At the end of the stroke this block must push the cut strips of a potato out through the blade grid. Depths are measured forward from its back face, with the machine shut.

- It mounts on a flat plate with two 5.5 mm holes, 26.9 mm above and below the centre. M5 screws come 8.8 mm through it.
- The grid stands on its corner: five blades each way, 0.8 mm thick at 12.7 mm pitch, in a 76.2 mm square window.
- The blades' edges start at 9.3 mm. Most backs end at 19.3 or 22.5 mm, and two at 25.3 mm.
- On the way it passes a 77 mm square opening. Play in the guides can shift its front by 0.25 mm.
- Load: 1,000 N from a hard potato.
- Food contact, daily washing, no places where juice can stand.
- 20,000 a year.

Many equal pegs on a plate, at this volume, call for die casting. I use A380 aluminium, tumbled and plated for food contact.

The plate is 73 mm square and 5 mm thick, so it stops 4.3 mm short of the edges. The pegs add 18 mm and reach 23 mm, at least half a millimetre past most blade backs. The two deepest blades stand 2.3 mm further, which I accept.

Sixteen round pegs, 9.4 mm at the root, enter the inner cells. With 2 degrees of draft they clear the blades by about 1.4 mm where the edges begin, well over the guides' play. Sixteen flat pegs, 5.4 × 9.4 mm, serve the cells along the sides. The four corner cells have none.

In front, nothing is hollow but 0.4 mm deep rings in the round pegs' ends. The screws need more depth than the plate has. Their threads therefore run 12 mm deep into the top and bottom round pegs, from cored leads.

CAD program (FreeCAD, mm):

```python
"""Pusher."""

import math

import FreeCAD as App
import Part
from FreeCAD import Vector

DIE_DRAFT = 2
PITCH, CELLS = 12.7, 6
WINDOW = PITCH * CELLS
BLADE_AT = [PITCH * (i - CELLS / 2) for i in range(1, CELLS)]
PLATE = 73
PLATE_R = 4
PUSHER_T, PEG_L, PEG_D, PEG_LUG = 5, 18, 9.4, (5.4, 9.4)
PEG_RING, PEG_PIP, PEG_DISH = 6, 2, 0.4
SCREW_D = 5
SCREW_TAP = 12
SCREW_DRILL = 4.2
SCREW_DRILL_DEPTH = 16
PEG_XY = [(x + PITCH / 2, y + PITCH / 2) for x in BLADE_AT[:-1] for y in BLADE_AT[:-1]]
TAPPED_PEGS = [(x, y) for x, y in PEG_XY if abs(x + y) > 2.5 * PITCH]  # the top and the bottom peg, which take the screws

Z_AXIS = Vector(0, 0, 1)


def drafted_block(length, width, radius, height):
    """A block on z = 0 with round corners, its sides and corners drawn in by the draft."""
    inset = height * math.tan(math.radians(DIE_DRAFT))
    x, y = length / 2, width / 2
    cx, cy = x - radius, y - radius  # the axes of the corners

    along_x = Part.makePolygon([
        Vector(-x, -cy, 0),
        Vector(x, -cy, 0),
        Vector(x - inset, -cy, height),
        Vector(-x + inset, -cy, height),
        Vector(-x, -cy, 0),
    ])
    along_y = Part.makePolygon([
        Vector(-cx, -y, 0),
        Vector(-cx, y, 0),
        Vector(-cx, y - inset, height),
        Vector(-cx, -y + inset, height),
        Vector(-cx, -y, 0),
    ])
    block = Part.Face(along_x).extrude(Vector(0, 2 * cy, 0))
    parts = [Part.Face(along_y).extrude(Vector(2 * cx, 0, 0))]

    corner = Part.makeCone(radius, radius - inset, height, Vector(0, 0, 0), Z_AXIS, 90)
    for angle, px, py in ((0, cx, cy), (90, -cx, cy), (180, -cx, -cy), (270, cx, -cy)):
        parts.append(corner.rotated(Vector(0, 0, 0), Z_AXIS, angle).translated(Vector(px, py, 0)))
    return block.multiFuse(parts).removeSplitter()


def cast_pusher():
    """z = 0 is the back. A round peg enters each inner cell, a flat one each cell along the sides.

    The sides lie along x and y here; in the machine the plate stands on its corner, with the diagonal x = y upright.
    """
    peg_top_r = PEG_D / 2 - PEG_L * math.tan(math.radians(DIE_DRAFT))
    peg = Part.makeCone(PEG_D / 2, peg_top_r, PEG_L)
    peg = peg.makeFillet(0.5, [e for e in peg.Edges if e.BoundBox.ZMin > PEG_L - 0.1])
    dish_at = Vector(0, 0, PEG_L - PEG_DISH)
    dish = Part.makeCylinder(PEG_RING / 2, PEG_DISH, dish_at).cut(
        Part.makeCylinder(PEG_PIP / 2, PEG_DISH, dish_at)
    )
    peg = peg.cut(dish)

    flat_peg = drafted_block(*PEG_LUG, 1.2, PEG_L)

    plate = drafted_block(PLATE, PLATE, PLATE_R, PUSHER_T)
    pegs = [peg.translated(Vector(x, y, PUSHER_T)) for x, y in PEG_XY]
    for angle in (0, 90, 180, 270):
        for y in BLADE_AT[:-1]:
            lug = flat_peg.translated(Vector((WINDOW - PITCH) / 2, y + PITCH / 2, PUSHER_T))
            pegs.append(lug.rotated(Vector(0, 0, 0), Z_AXIS, angle))
    pusher = plate.multiFuse(pegs).removeSplitter()

    # the feet of the pegs, without the rim of the plate
    inside = PLATE / 2 - 1.5
    feet = App.BoundBox(
        -inside, -inside, PUSHER_T - 0.1,
        inside, inside, PUSHER_T + 0.1,
    )
    return pusher.makeFillet(0.6, [e for e in pusher.Edges if feet.isInside(e.BoundBox)])


screw_holes = [
    Part.makeCylinder(SCREW_D / 2, SCREW_TAP, Vector(x, y, 0)).fuse(
        Part.makeCylinder(SCREW_DRILL / 2, SCREW_DRILL_DEPTH, Vector(x, y, 0))
    )
    for x, y in TAPPED_PEGS
]

result = cast_pusher().cut(screw_holes)
Part.show(result)
```
